This plate joins a rotary air bearing to the wafer chuck above it. Take its underside and axis as datum. The bearing's rotor, 90 mm across, stands 1 mm above that plane, with four M4 threads at 30 mm radius. Two drive coils meet the plane, each with two M4 threads at 90 mm radius, 7° either side of 0° and 180°. The chuck is screwed down with M4 at 108 mm radius, at 35°, 145° and 270°, and takes vacuum at 72 mm, 90°, from an M5 elbow below. Three fixed 4 mm pins pass through at 56 mm radius, at 90°, 210° and 330°. A 5 mm stop pin hangs below at 123 mm, 270°. Turn is ±3°, stopped at about 4°, with 2.7 N m. A fixed ring of 262 mm bore surrounds it. Forty are needed yearly.

The plate rides on everything that lifts and tips, so it should be light and flat: 6061, milled, 258 mm across and 8 mm thick, about 1.1 kg. It clears the ring by 2 mm.

A 1 mm deep recess on the underside centres it on the rotor. The screws to rotor and coils come from above with heads sunk 4.2 mm, which leaves 2.8 mm under the rotor's screws, and nothing stands up under the chuck.

The chuck touches only four round pads, 16 mm across and 1.5 mm high. Three carry its screws and the fourth its vacuum port with an O-ring seat. Small pads can be lapped to one level, where a full face would bend the chuck. They also lengthen the chuck's threads to 9.5 mm.

The fixed pins get slots 14 x 6 mm along the turn. A 4 mm pin can move 5 mm each way in them, about 5°, so the stop pin in its reamed hole always acts first.

CAD program (build123d, mm):

```python
"""Turn table. Its underside, the brief's datum, lies at z = 228 (TURN_Z); its axis is z."""

import math
from build123d import *

UP = (0, 0, 1)
DOWN = (0, 0, -1)
RIGHT = (1, 0, 0)
BACK = (0, 1, 0)
CLEARANCE = {2.5: 2.9, 3: 3.4, 4: 4.5, 5: 5.5, 6: 6.6, 8: 9}  # ISO 273 medium
COUNTERBORE = {2.5: 5.2, 3: 6.5, 4: 8, 5: 9.5, 6: 11, 8: 14.5}
SUNK = {  # depths of the counterbores
    "isolator": 9, "guide": 6, "track": 5, "bumper": 20, "end bolt": 10.5, "end screw": 9.5, "keeper": 5.2, "striker": 5, "read head": 3.5,
    "mount": 4.2, "X bumper": 5.5, "bridge": 6, "tower": 4.2, "floor": 7.5, "table": 7, "X coil": 6, "shell": 2.5, "base": 6.5,
    "module": 4.5, "lift head": 6, "turn head": 4, "turn table": 4.2, "chuck": 4.3}
LEAD_IN = 0.5
DOWEL = 4
DOWEL_L = 12
TIGHT = -0.02
DOWEL_DEPTH = DOWEL_L / 2 + 0.5
PILOT = 1
O_RING_SEAT = (8.2, 1.15)
TURN_PIN, TURN_PIN_AT = (5, 22), (0, -123)  # diameter and length, then place; it stops the turn at about 4 degrees each way
ROTOR_D = 90
ROTOR_SCREW_R = 30
ARC_R = 90
ARC_ANGLES = (0, 180)
ARC_SCREWS = (-7, 7)
TURN_Z, TURN_T, TURN_R, SEAT_H, SEAT_R = 228, 8, 129, 1.5, 108
SEAT_ANGLES = (35, 145, 270)  # uneven, so that the chuck goes on one way only
PORT_R = 72
PIN_R = 56
PIN_ANGLE = 90
PIN_SLOT = (14, 6)
CHUCK_Z = TURN_Z + TURN_T + SEAT_H


def facing(way, points):
    """Places at the points, with their +z along way."""
    across = RIGHT if way[0] == 0 else BACK
    return [Location(Plane(origin=p, x_dir=across, z_dir=way)) for p in points]


def at_height(z, points, way=UP):
    return facing(way, [(x, y, z) for x, y in points])


def polar(r, angle):
    return r * math.cos(math.radians(angle)), r * math.sin(math.radians(angle))


def circle_of(r, count, start=0):
    return [polar(r, start + 360 * k / count) for k in range(count)]


def within(frames, places):
    return [frame * place for frame in frames for place in places]


def post(d, z0, z1, at=(0, 0), mode=Mode.ADD):
    with Locations((*at, (z0 + z1) / 2)):
        Cylinder(d / 2, abs(z1 - z0), mode=mode)


def cut(places, cutter):
    with Locations(*places):
        add(cutter, mode=Mode.SUBTRACT)


def turned(*outline):
    """A solid of revolution about z from its (radius, z) corners."""
    with BuildPart() as part:
        with BuildSketch(Plane.XZ):
            with BuildLine():
                Polyline(*outline, close=True)
            make_face()
        revolve(axis=Axis.Z)
    return part.part


def point_of(d):
    """Length of a 118 degree drill point."""
    return d / 2 / math.tan(math.radians(59))


def through(d, depth):
    return turned((0, 0), (d / 2, 0), (d / 2, -depth), (0, -depth))


def counterbored(d, seat, depth, clearance=None):
    wide, narrow = COUNTERBORE[d] / 2, (clearance or CLEARANCE[d]) / 2
    return turned((0, 0), (wide, 0), (wide, -seat), (narrow, -seat), (narrow, -depth), (0, -depth))


def dowel_hole(fit, d=DOWEL, depth=DOWEL_DEPTH):
    """Reamed, with a lead-in; the pilot drill goes 1.5 deeper."""
    r, pilot = (d + fit) / 2, d - 0.15
    return turned((0, 0), (r + LEAD_IN, 0), (r, -LEAD_IN), (r, -depth), (pilot / 2, -depth), (pilot / 2, -depth - 1.5), (0, -depth - 1.5 - point_of(pilot)))


def slot(length, width, depth):
    with BuildPart() as part:
        with BuildSketch():
            SlotOverall(length, width)
        extrude(amount=-depth)
    return part.part


ARC_FRAMES = [Rot(0, 0, angle) for angle in ARC_ANGLES]
ARC_POINTS = [polar(ARC_R, angle) for angle in ARC_SCREWS]
ROTOR_POINTS = circle_of(ROTOR_SCREW_R, 4, 45)
SEATS = [polar(SEAT_R, angle) for angle in SEAT_ANGLES]
PIN_FRAMES = [Rot(0, 0, 120 * k + PIN_ANGLE - 90) * Pos(0, PIN_R) for k in range(3)]  # x along the turn

top = TURN_Z + TURN_T
with BuildPart() as table:
    add(turned((0, TURN_Z + PILOT), (ROTOR_D / 2, TURN_Z + PILOT), (ROTOR_D / 2, TURN_Z + 0.3), (ROTOR_D / 2 + 0.3, TURN_Z), (TURN_R, TURN_Z), (TURN_R, top), (0, top)))
    for at in SEATS + [(0, PORT_R)]:
        post(16, top, CHUCK_Z, at)
    cut(at_height(CHUCK_Z, SEATS), through(4, CHUCK_Z - TURN_Z))
    cut(at_height(TURN_Z, [TURN_PIN_AT], DOWN), dowel_hole(TIGHT, TURN_PIN[0]))
    cut(within(PIN_FRAMES, [Pos(0, 0, top)]), slot(*PIN_SLOT, TURN_T))
    cut(at_height(top, ROTOR_POINTS) + within(ARC_FRAMES, at_height(top, ARC_POINTS)), counterbored(4, SUNK["turn table"], TURN_T))
    cut(at_height(CHUCK_Z, [(0, PORT_R)]), through(*O_RING_SEAT))
    cut(at_height(CHUCK_Z, [(0, PORT_R)]), through(5, CHUCK_Z - TURN_Z))

result = table.part
```
